This pinion drives three planets in a 10:1 gearbox whose fixed ring has 108 teeth, at 3,000 rpm with peaks of 6,000, and 3,000 are built a year. Measured from its driven end, it sits in a shaft with a 12 mm bore whose mouth is at 10 mm and whose 3 mm cross hole is at 6; the planets (47 teeth, normal module 0.7, 20 degrees, 8 degrees right-handed, shift -0.335) stand 21 mm off the axis from 24.8 to 42.6 mm, and a ball bearing of 7 mm bore from 44 to 51 mm steadies the far end, along which the pinion must be free to slide. Torque is 8.4 N m, reversing, and 20 N m in an emergency stop.

A ratio of 10 against 108 ring teeth fixes 12 teeth: 1 + 108/12. So few would be undercut, and a shift of +0.55 prevents that and thickens the roots. The helix is left-handed to suit the planets.

The material is 16MnCr5: turned, hobbed, carburised, then shank and tip journal ground true to the teeth. The flanks are honed last.

The weakest section is the 7.4 mm neck below the teeth, with 251 MPa of shear at 20 N m. Two tangent arcs, R20 and R3, shape it without a corner, and the large one lets the hob run out.

Torque twists the pinion, so the end near the shaft would take too much load. Both flanks are eased there, by 0.01 mm at the planets' rear edge, fading out over 12 mm.

The shank is 12.028 mm, a press fit, with a 3 mm cross hole for a reserve pin. A 13.5 mm collar stops it at the shaft's mouth. The tip is 0.008 mm under 7, so it slides.

CAD program (CadQuery, mm):

```python
"""Sun. Pinion with a shank for the input shaft and a journal for the tip bearing. Origin: shank end."""

import math
import cadquery as cq

EDGE = 0.5  # usual chamfer
LEAD_IN = (1.0, 0.4)  # along and across the axis, where a seal or a pressed piece enters
RELIEF_W, RELIEF_DEEP = 2, 0.3  # run-out for the grinding wheel
DOWEL_AT = -79.5
MODULE, PRESSURE_ANGLE, HELIX = 0.7, 20, 8  # normal section; the sun is left-handed, planets and ring right-handed
SUN_TEETH = 12
RING_TEETH = 108
RATIO = 1 + RING_TEETH / SUN_TEETH
SUN_SHIFT = 0.55
SUN_TIP_D = 10.5
SUN_EASE, SUN_EASE_L = 0.01, 12  # deep at the planets' rear face, and how far up from it
OVERHANG = 0.5  # the sun stands past each face of the planets
FACE_MODULE = MODULE / math.cos(math.radians(HELIX))
FACE_ALPHA = math.atan(math.tan(math.radians(PRESSURE_ANGLE)) / math.cos(math.radians(HELIX)))
AXIAL_PITCH = math.pi * MODULE / math.sin(math.radians(HELIX))
SUN_LEAD = -SUN_TEETH * AXIAL_PITCH
SUN_AT = RATIO * DOWEL_AT % (360 / SUN_TEETH)
TIP_BEARING = (7, 22, 7)
TIP_JOURNAL_D = TIP_BEARING[0] - 0.008  # g5: the sun floats along its tip bearing
PLANET_W = 17.8
SHANK_D, SHANK_GRIP, SHANK_L = 12, 0.028, 10
SUN_COLLAR_D = 13.5
SUN_NECK_D, SUN_NECK_R, SUN_FADE_R = 7.4, 20, 3  # two tangent arcs, the larger clear of a 38 hob; 250 MPa of shear at 20 N m
SUN_PIN_D = 3
SUN_PIN_DOWN = 4
Z_MESH = 75.2
Z_PLANET = Z_MESH - PLANET_W / 2
Z_TEETH_TOP = Z_PLANET + PLANET_W + OVERHANG
Z_EASE = Z_PLANET + SUN_EASE_L
Z_TIP_BEARING = 85.5
Z_SUN_TIP = Z_TIP_BEARING + TIP_BEARING[2]
Z_NECK = 63.2
Z_SHAFT_TOP = 51.5
Z_SUN = Z_SHAFT_TOP - SHANK_L
Z_SUN_PIN = Z_SHAFT_TOP - SUN_PIN_DOWN
LEAD_OUT = LEAD_IN[::-1]  # the same chamfer, met from the face


def chamfered(rows):
    """Corners (diameter, level[, chamfer]) as plain (diameter, level); a pair of chamfer lengths lies before and after its corner."""
    points = []
    for k, (d, z, *cut) in enumerate(rows):
        if not cut:
            points.append((d, z))
            continue
        lengths = cut[0] if isinstance(cut[0], tuple) else cut * 2
        for (d2, z2, *_), length in zip((rows[k - 1], rows[(k + 1) % len(rows)]), lengths):
            share = length / math.hypot((d2 - d) / 2, z2 - z)
            points.append((d + (d2 - d) * share, z + (z2 - z) * share))
    return points


def groove(d, floor_d, z_from, z_to):
    """The four corners of a groove in the diameter d."""
    return [(d, z_from), (floor_d, z_from), (floor_d, z_to), (d, z_to)]


def polar(r, degrees):
    return r * math.cos(math.radians(degrees)), r * math.sin(math.radians(degrees))


def twist(lead, rise):
    """The degrees that a helix turns through over rise."""
    return 360 * rise / lead


def base_r(teeth):
    return FACE_MODULE * teeth / 2 * math.cos(FACE_ALPHA)


def roll(teeth, r):
    """The tangent of the pressure angle at the radius r."""
    return math.sqrt(max((r / base_r(teeth)) ** 2 - 1, 0))


def involute(teeth, shift, t, thinned=0.0):
    """The point of an outer tooth's flank at the roll t, as (radius, degrees from the tooth's middle)."""
    at_pitch = (math.pi / 2 + 2 * shift * math.tan(math.radians(PRESSURE_ANGLE)) - thinned / MODULE) / teeth
    return base_r(teeth) * math.hypot(1, t), math.degrees(at_pitch + math.tan(FACE_ALPHA) - FACE_ALPHA - t + math.atan(t))


def tooth_gap(side, root_r, mouth_r):
    """One gap about +x: two flanks, given from root to tip, a round root and an open mouth."""
    left, right = ([polar(r, way * angle) for r, angle in side] for way in (1, -1))
    return (
        cq.Workplane("XY")
        .spline(left)
        .lineTo(*polar(mouth_r, side[-1][1]))
        .lineTo(*polar(mouth_r, -side[-1][1]))
        .lineTo(*right[-1])
        .spline(right[-2::-1], includeCurrent=True)
        .threePointArc((root_r, 0), left[0])
        .wire()
    )


def wheel_gap(teeth, shift, thinned=0.0):
    """A gap of the sun or of a planet."""
    datum_r = FACE_MODULE * teeth / 2 + shift * MODULE
    first, last = roll(teeth, datum_r - MODULE), roll(teeth, datum_r + 1.05 * MODULE)
    flank = [involute(teeth, shift, first + (last - first) * k / 5, thinned) for k in range(6)]
    return tooth_gap([(r, 180 / teeth - angle) for r, angle in flank], datum_r - 1.25 * MODULE, datum_r + 2 * MODULE)


def sun_gap(z):
    """The sun's gap at the level z: wider below Z_EASE."""
    return wheel_gap(SUN_TEETH, SUN_SHIFT, 2 * SUN_EASE * max(Z_EASE - z, 0) / SUN_EASE_L)


def helical_gap(section, lead, z_from, z_to, steps):
    """A gap lofted through section(level) along its helix; it lies on +x at its own origin, the middle of the face."""
    wires = []
    for k in range(steps + 1):
        z = z_from + (z_to - z_from) * k / steps
        turned = section(z).rotate((0, 0, 0), (0, 0, 1), twist(lead, z - Z_MESH))
        wires.append(turned.translate((0, 0, z - Z_MESH)).val())
    return cq.Solid.makeLoft(wires)


def neck_run(radius, d):
    """How far from the sun's neck an arc of this radius has grown to the diameter d."""
    return math.sqrt(radius ** 2 - (radius - (d - SUN_NECK_D) / 2) ** 2)


shank, tip = SHANK_D + SHANK_GRIP, TIP_JOURNAL_D
lower = [(0, Z_SUN), (shank, Z_SUN, LEAD_OUT),
         *groove(shank, SHANK_D - 2 * RELIEF_DEEP, Z_SHAFT_TOP - RELIEF_W / 2, Z_SHAFT_TOP)[:3],
         (SUN_COLLAR_D, Z_SHAFT_TOP), (SUN_COLLAR_D, Z_NECK - neck_run(SUN_NECK_R, SUN_COLLAR_D))]
upper = [(SUN_TIP_D, Z_NECK + neck_run(SUN_FADE_R, SUN_TIP_D)), (SUN_TIP_D, Z_TEETH_TOP, EDGE), (tip, Z_TEETH_TOP),
         (tip, Z_SUN_TIP, LEAD_IN), (0, Z_SUN_TIP)]
lower, upper = ([(d / 2, z - Z_SUN) for d, z in chamfered(rows)] for rows in (lower, upper))
neck = (SUN_NECK_D / 2, Z_NECK - Z_SUN)
gap = helical_gap(sun_gap, SUN_LEAD, Z_NECK, Z_TEETH_TOP + EDGE, 10)
gaps = (
    cq.Workplane("XY", origin=(0, 0, Z_MESH - Z_SUN))
    .polarArray(0, SUN_AT, 360, SUN_TEETH)
    .eachpoint(lambda at: gap.moved(at), useLocalCoordinates=True)
)
pin_hole = (
    cq.Workplane("XZ", origin=(0, 0, Z_SUN_PIN - Z_SUN))
    .circle(SUN_PIN_D / 2)
    .extrude(SUN_COLLAR_D, both=True)
)
sun = (
    cq.Workplane("XZ")
    .polyline(lower)
    .radiusArc(neck, SUN_NECK_R)
    .radiusArc(upper[0], SUN_FADE_R)
    .polyline(upper[1:], includeCurrent=True)
    .close()
    .revolve(360, (0, 0, 0), (0, 1, 0))
    .cut(gaps)
    .cut(pin_hole)
)

result = sun
```
